We need the link between a robot's shoulder and elbow. Take the shoulder axis as datum, y along it to the drive side, z up the link. The elbow axis is parallel, at z 400.

Shoulder: the fork's cheeks are 112 mm apart. A reducer, 107 mm across, has its output face at y 55. A 7 mm motor plate lies behind it, down to y 2; eight M5 on 96 mm hold both. The plate carries a 60 mm square motor, 79 mm over its corners, which goes in through the bearing opposite and ends at y -98. Opposite sit a 90 x 115 x 13 bearing and, outside it, a 90 x 115 x 9 seal ending at y -54.

Elbow: it is 102 mm wide and needs a radius of 133 mm kept clear below its axis. It hangs on a hub (48 mm pilot, face at y 61, six M5 on 62 mm) and a trunnion (35 mm, face at y -61, four M4 on 45 mm).

A 60 mm square motor, 90 mm long, lies crosswise at z 227.5, with its belt outside y 72. Cables climb the other side. Peak torque is 200 N m, and the link gets washed.

The shoulder end must be narrow to enter its fork, while the elbow end must be a fork itself with a belt on one side and cables on the other. So the link is 104 mm wide below and flares to 154 mm over the cover seats above.

It is sand cast in A356, with cores for the room and the fork. Below the flare it is a closed box of about 126 x 104 mm with 5 mm walls. There 200 N m gives some 2.5 MPa, so stiffness and pouring set the wall, not strength.

The fork's floor lies 134 mm below the elbow axis in the middle, but its draft lifts it by 1.1 mm at the elbow's sides, to 132.9 mm. As drawn it so misses the 133 mm radius by 0.1 mm, and leaves nothing for the casting's tolerance. Before the pattern is made, the floor must be hollowed to a radius of 136 mm about the elbow axis, which leaves 134.9 mm at the sides and 5 mm of metal above the room. Its machined pads are 106 mm apart and the cast faces 110, so the elbow slides in freely. The webs that carry hub and trunnion are 8 mm thick.

Both sides are open above the flare for motor, belt and cables. Each has a flat seat with eight M4 holes for a cover.

The part in CadQuery (millimetres):

```python
"""Upper arm."""

import math
import cadquery as cq

UPPER_ARM = 400
WALL, DRAFT, STOCK = 5, 1.2, 2  # sand castings
FORK_RELIEF = 2  # the cast inside of a fork lies so far behind its machined pads, whose sloping edges lead the link in
LEAD_IN = 0.5  # chamfer of a seat
BIG_PRESS = 0.05
PITCH = {3: 0.5, 4: 0.7, 5: 0.8, 6: 1, 8: 1.25, 12: 1.5, 20: 1.5}
CENTRE = ((0, 0),)


def top(z, x=0, y=0):
    return cq.Plane((x, y, z), (1, 0, 0), (0, 0, 1))


def near(y, x=0, z=0):
    """Faces +Y; its second coordinate runs along -Z."""
    return cq.Plane((x, y, z), (1, 0, 0), (0, 1, 0))


def far(y, x=0, z=0):
    """Faces -Y, at that distance from the middle; its coordinates are X and Z."""
    return cq.Plane((x, -y, z), (1, 0, 0), (0, -1, 0))


def front(x, y=0, z=0):
    return cq.Plane((x, y, z), (0, 1, 0), (1, 0, 0))


def polar(radius, angle):
    return radius * math.cos(math.radians(angle)), radius * math.sin(math.radians(angle))


def ring(pcd, count, start=0):
    return tuple(polar(pcd / 2, start + 360 * k / count) for k in range(count))


def grid(w, h):
    return tuple((i * w / 2, j * h / 2) for i, j in ((1, 1), (-1, 1), (-1, -1), (1, -1)))


def flipped(points):
    return tuple((u, -v) for u, v in points)


def band(circles):
    """The straight runs of a band laid anticlockwise round circles (x, y, r), each with the arc that follows it:
    start, end, (centre, radius, start angle, sweep)."""
    following = circles[1:] + circles[:1]
    angles = [
        math.degrees(math.atan2(y1 - y0, x1 - x0) - math.acos((r0 - r1) / math.hypot(x1 - x0, y1 - y0)))
        for (x0, y0, r0), (x1, y1, r1) in zip(circles, following)
    ]
    for (x0, y0, r0), (x1, y1, r1), angle, turn in zip(circles, following, angles, angles[1:] + angles[:1]):
        u, v = polar(1, angle)
        yield (x0 + r0 * u, y0 + r0 * v), (x1 + r1 * u, y1 + r1 * v), ((x1, y1), r1, angle, (turn - angle) % 360)


def wrap(*circles):
    """The outline of a band laid anticlockwise round circles (x, y, r)."""
    sketch = cq.Sketch()
    for a, b, arc in band(circles):
        sketch = sketch.segment(a, b).arc(*arc)
    return sketch.assemble()


def inset(circles, by):
    """The circles of a band that lies so far inside another."""
    return tuple((x, y, r - by) for x, y, r in circles)


def nearest(circles, spot):
    """The point on the outline of a band that is nearest to a spot."""
    spot = cq.Vector(*spot)
    points = []
    for a, b, ((x, y), r, start, sweep) in band(circles):
        a, b = cq.Vector(*a), cq.Vector(*b)
        along = (b - a).normalized()
        points.append(a + along * min(max((spot - a).dot(along), 0), (b - a).Length))
        bearing = math.degrees(math.atan2(spot.y - y, spot.x - x))
        if (bearing - start) % 360 <= sweep:
            points.append(cq.Vector(x, y) + cq.Vector(*polar(r, bearing)))
    return min(points, key=lambda p: (p - spot).Length)


def polygon(*corners):
    """An outline through corners (x, y), anticlockwise."""
    return cq.Sketch().polygon([*corners, corners[0]])


def oblong(w, h, radius=0, at=CENTRE):
    sketch = cq.Sketch().push(at).rect(w, h).reset()
    return sketch.vertices().fillet(radius).reset() if radius else sketch


def discs(d, at=CENTRE):
    return cq.Sketch().push(at).circle(d / 2).reset()


def pad(outline, plane, height, taper=0, start=0):
    """Extrudes an outline from so far above a plane; a negative height goes backwards."""
    return cq.Workplane(plane).workplane(offset=start).placeSketch(outline).extrude(height, taper=taper)


def above(plane, offset=0):
    """All the space above a plane."""
    return cq.Workplane(plane).workplane(offset=offset).rect(2000, 2000).extrude(1000)


def both_sides(half):
    return half.union(half.mirror("XZ"))


def slab(outline, half, edge=0, draft=DRAFT):
    """A side outline (X, Z), drafted both ways from the parting at Y = 0, with rounded edges."""
    part = pad(outline, far(0), half, draft)
    if edge:
        part = part.faces("<Y").edges().fillet(edge)
    return both_sides(part)


def spin(profile, plane):
    """Revolves corners (diameter, height) about the plane's normal."""
    section = cq.Plane(plane.origin, plane.xDir, plane.yDir * -1)
    return cq.Workplane(section).polyline([(d / 2, z) for d, z in profile]).close().revolve(360, (0, 0, 0), (0, 1, 0))


def on_rim(circles, by, spots):
    """For each spot, the nearest point that lies so far inside the outline."""
    points = [nearest(inset(circles, by), spot) for spot in spots]
    return tuple((round(p.x, 1), round(p.y, 1)) for p in points)


def lugs(circles, at, d, length=12, spread=2):
    """Round-ended tongues that run from each point out through the outline."""
    sketch = cq.Sketch()
    for spot in at:
        out = (nearest(circles, spot) - cq.Vector(*spot)).normalized()
        sketch = sketch.face(wrap((*spot, d / 2), (spot[0] + length * out.x, spot[1] + length * out.y, d / 2 + spread)))
    return sketch


def holes(plane, at, d, depth, tap=0, sink=(0, 0), blind=False):
    """Drilled from a plane. tap: threaded depth, d being the thread; sink: counterbore (d, depth)."""
    drill = round(d - PITCH[d], 2) if tap else d
    full = tap or depth
    over = 0 if blind else 1
    wall = [(d, -full), (drill, -full), (drill, -depth - over)] if full < depth else [(d, -full - over)]
    mouth = [(sink[0], -sink[1]), (d, -sink[1])] if sink[0] else [(d, 0)]
    rim = 2 * STOCK if sink[0] else 1
    tool = spin([(0, rim), (mouth[0][0], rim), *mouth, *wall, (0, -depth - over - 0.3 * drill * blind)], top(0)).val()
    return cq.Workplane(plane).pushPoints(at).eachpoint(lambda spot: tool.moved(spot), True)


def tapped(plane, at, d, length, blind=True, **more):
    return holes(plane, at, d, length + round(2.5 * PITCH[d], 1) * blind, tap=length, blind=blind, **more)


def zero_mark(plane):
    """One of two dimples that stand side by side when their joint is at zero."""
    return holes(plane, CENTRE, 2, 0.3, blind=True)


def fork_pad(d, plane):
    """The cast pad on the inside of a fork; the plane is its finished face, and faces away from the gap."""
    return spin(((0, -STOCK), (d - 14, -STOCK), (d, FORK_RELIEF), (0, FORK_RELIEF)), plane)


def seat(plane, d, depth, fit=False):
    """A round pocket below a plane. fit: H7, with a lead-in."""
    mouth = d + 2 * LEAD_IN * fit
    edge = [(d, -LEAD_IN), (mouth, 0)] * fit
    return spin([(0, -depth), (d, -depth), *edge, (mouth, STOCK), (0, STOCK)], plane)


def facing(plane, w, h):
    """Everything above the plane is faced off, within w x h."""
    return pad(oblong(w, h), plane, STOCK + 1)


def pocket(plane, outline, depth):
    return pad(outline, plane, -depth - STOCK, start=STOCK)


def back_face(plane, d, depth, width=5):
    """The far side of a wall, faced through its bore."""
    return pad(discs(d), plane, -width, start=-depth)


R2_OD, R2_LENGTH, R2_HOLES = 107, 46, ring(96, 8)  # strain wave unit with a crossed roller bearing, size 25
BIG_BEARING = (90, 115, 13)
BIG_SEAL = (90, 115, 9)
SMALL_SEAL = (35, 42, 4)
END_PLAY = 0.5  # each reducer locates its joint; the bearing opposite floats on its trunnion
BIG_SEAT = BIG_SEAL[2] + END_PLAY + BIG_BEARING[2]
SMALL_TRUNNION_SCREWS = ring(45, 4, 45)
J2_Y = 55
ARM_R0, ARM_R1, ARM_HALF, ARM_BOSS, ARM_SEAT = 66, 53, 52, 54, 77
CROTCH_Z, ARM_FORK, FORK_WEB = 266, 53, 61
FLARE_FOOT = ((-5, 118), (60, 152))  # on the slim lower end: where the facets meet, and where the front one runs out
FORK_CAST, FORK_PADS, ARM_BOSS_D, ARM_EARTH = ARM_FORK + FORK_RELIEF, (80, 60), 128, (26, 290)
ARM_CLIPS = ((-17, 285), (-17, 335))
ARM_SIDE = ((0, 0, ARM_R0), (0, UPPER_ARM, ARM_R1))
COVER_FOOT = ((-58, 177), (8, 177), (58, 196))  # the lower edge of the side covers
ARM_COVER = ((0, UPPER_ARM, ARM_R1 - 1.8), (-48.2, 187.5, 10), (5, 197.5, 20), (47.6, 203.5, 10))
ARM_COVER_SCREWS = on_rim(ARM_COVER, 6, ((0, 460), (-55, 404), (-58, 299), (-58, 178), (9, 175), (60, 199), (58, 299), (55, 404)))
PAD_ENDS, PAD_Y = ((-30, 96), (32, 96)), 55
J2_PLATE_T, J3_MOTOR_Z, J3_PLATE_SCREWS = 7, 227.5, grid(78, 24)
J3_PLATE_OUTLINE = ((38, 14, 7), (25, 26, 8), (-25, 26, 8), (-38, 14, 7), (-38, -14, 7), (-25, -26, 8), (25, -26, 8), (38, -14, 7))
J3_HUB_D, J3_HUB_SCREWS = 48, ring(62, 6, 30)
J2_WEB, J2_OPENING = J2_Y - R2_LENGTH - J2_PLATE_T, 84
ARM_CUTS = {
    "near cover seat": facing(near(ARM_SEAT, 0, 312), 126, 290),
    "pad": facing(near(PAD_Y, 0, PAD_ENDS[0][1]), 90, 26),
    "pad holes": tapped(near(PAD_Y), flipped(PAD_ENDS), 4, 4),
    "reducer bore": seat(near(ARM_HALF), R2_OD, ARM_HALF - J2_WEB, fit=True),
    "web opening": seat(near(J2_WEB), J2_OPENING, 12),
    "reducer screws": tapped(near(J2_WEB), R2_HOLES, 5, 11, False),
    "hub face": seat(near(FORK_WEB + STOCK, 0, UPPER_ARM), 76, STOCK),
    "hub bore": seat(near(FORK_WEB, 0, UPPER_ARM), J3_HUB_D, FORK_WEB - ARM_FORK + STOCK + 1, fit=True),
    "near fork pad": back_face(near(FORK_WEB, 0, UPPER_ARM), FORK_PADS[0] - 5, FORK_WEB - ARM_FORK),
    "hub screws": tapped(near(FORK_WEB, 0, UPPER_ARM), J3_HUB_SCREWS, 5, FORK_WEB - ARM_FORK, False),
    "motor seat": pocket(near(FORK_WEB + STOCK, 0, J3_MOTOR_Z), wrap(*inset(J3_PLATE_OUTLINE, -1.5)), STOCK),
    "motor plate screws": tapped(near(FORK_WEB, 0, J3_MOTOR_Z), J3_PLATE_SCREWS, 4, FORK_WEB - ARM_FORK, False),
    "gate flat": pocket(near(38, 0, -ARM_R0 - 9.2), oblong(44, 20, 9.5), 50),  # where the gate is milled off
    "near cover screws": tapped(near(ARM_SEAT), flipped(ARM_COVER_SCREWS), 4, 8.5),
    "far cover seat": facing(far(ARM_SEAT, 0, 312), 126, 290),
    "boss": facing(far(ARM_BOSS), ARM_BOSS_D + 4, ARM_BOSS_D + 4),
    "bearing bore": seat(far(ARM_BOSS), BIG_BEARING[1] - BIG_PRESS, BIG_SEAT, fit=True),
    "trunnion face": seat(far(FORK_WEB + STOCK, 0, UPPER_ARM), 76, STOCK),
    "trunnion bore": seat(far(FORK_WEB, 0, UPPER_ARM), SMALL_SEAL[0], FORK_WEB - ARM_FORK + STOCK + 1, fit=True),
    "far fork pad": back_face(far(FORK_WEB, 0, UPPER_ARM), FORK_PADS[1] - 5, FORK_WEB - ARM_FORK),
    "trunnion screws": tapped(far(FORK_WEB, 0, UPPER_ARM), SMALL_TRUNNION_SCREWS, 4, FORK_WEB - ARM_FORK, False),
    "clips": tapped(far(FORK_WEB), ARM_CLIPS, 4, FORK_WEB - FORK_CAST, False, sink=(14, 0)),
    "earth": tapped(far(FORK_WEB), (ARM_EARTH,), 4, FORK_WEB - FORK_CAST, False, sink=(14, 0)),
    "far cover screws": tapped(far(ARM_SEAT), ARM_COVER_SCREWS, 4, 8.5),
    "J2 zero mark": zero_mark(front(ARM_BOSS_D / 2, 4 - ARM_BOSS)),
    "J3 zero mark": zero_mark(top(UPPER_ARM + ARM_R1 - 1.2, 0, -FORK_CAST - 3)),
}
ARM_GAP = polygon((-85, CROTCH_Z - 10), (-40, CROTCH_Z), (40, CROTCH_Z), (85, CROTCH_Z - 10), (85, 480), (-85, 480))


def flare(side, half, inward):
    """The wide upper end of the arm, which rises from the slim lower end in three facets a side."""
    tip, run_out = (cq.Vector(x, -ARM_HALF, z) for x, z in FLARE_FOOT)
    corners = [cq.Vector(x, -ARM_SEAT, z) for x, z in COVER_FOOT] + [run_out]
    part = pad(side, far(0), half, DRAFT)
    for a, b in zip(corners, corners[1:]):
        part = part.intersect(above(cq.Plane(a, b - a, (b - a).cross(tip - a)), inward))
    return both_sides(part.intersect(above(top(tip.z - 22))))


def arm_gap():
    part = slab(ARM_GAP, FORK_CAST)
    for side, d in zip((near, far), FORK_PADS):
        part = part.cut(fork_pad(d, side(ARM_FORK, 0, UPPER_ARM)))
    return part


def arm_body():
    side = wrap(*ARM_SIDE)
    return (
        slab(side, ARM_HALF, 7)
        .union(flare(side, ARM_SEAT + STOCK, 0))
        .union(pad(discs(ARM_BOSS_D), far(ARM_HALF - 8), ARM_BOSS - ARM_HALF + STOCK + 8, DRAFT))
        .union(pad(wrap(*[(x, -z, 10) for x, z in PAD_ENDS]), near(ARM_HALF - 1), PAD_Y - ARM_HALF + STOCK + 1, 8))
        .cut(arm_gap())
    )


def arm_room():
    side, rim, shoulder = wrap(*inset(ARM_SIDE, WALL)), ARM_SEAT + STOCK, ARM_BOSS - BIG_SEAT - 3
    cover_room = (
        pad(wrap(*inset(ARM_COVER, 6)), far(rim), FORK_CAST + WALL - rim, DRAFT)
        .cut(pad(discs(96), far(ARM_FORK, 0, UPPER_ARM), FORK_WEB - ARM_FORK + STOCK, 5))
        .union(pad(discs(31), far(ARM_FORK - STOCK, 0, UPPER_ARM), FORK_WEB - ARM_FORK + 2 * STOCK, DRAFT))
    )
    bosses = pad(lugs(ARM_COVER, ARM_COVER_SCREWS, 9, 3, 0), far(rim + 1), ARM_FORK - rim)
    part = (
        slab(side, ARM_HALF - WALL, 4)
        .union(flare(side, ARM_SEAT - 7, WALL))
        .cut(above(top(CROTCH_Z - 7)))
        .union(cover_room)
        .union(cover_room.mirror("XZ"))
        .cut(bosses)
        .cut(bosses.mirror("XZ"))
    )
    # ledges for the J3 motor plate, bosses for the harness clips and the earth screw, barrels for the J2 reducer and bearing
    return (
        part
        .cut(pad(oblong(30, 60, 3, ((47.5, -6), (-47.5, -6))), near(ARM_FORK, 0, J3_MOTOR_Z), FORK_WEB - ARM_FORK + STOCK, DRAFT))
        .cut(pad(discs(11, (*ARM_CLIPS, ARM_EARTH)), far(ARM_FORK), FORK_WEB - ARM_FORK + 1.5, 3))
        .cut(pad(discs(124), near(J2_WEB - 11), ARM_SEAT))
        .cut(pad(discs(ARM_BOSS_D), far(shoulder), ARM_SEAT))
        .union(spin(((0, -ARM_BOSS - STOCK), (BIG_BEARING[1] - 7, -ARM_BOSS - STOCK), (BIG_BEARING[1] - 6, 1 - shoulder), (J2_OPENING - 3, 1 - shoulder),
                     (J2_OPENING - 4, J2_WEB + STOCK), (R2_OD - 4, J2_WEB + STOCK), (R2_OD - 6, ARM_HALF), (0, ARM_HALF)), near(0)))
    )


part = arm_body().cut(arm_room())
for tool in ARM_CUTS.values():
    part = part.cut(tool)

result = part
```
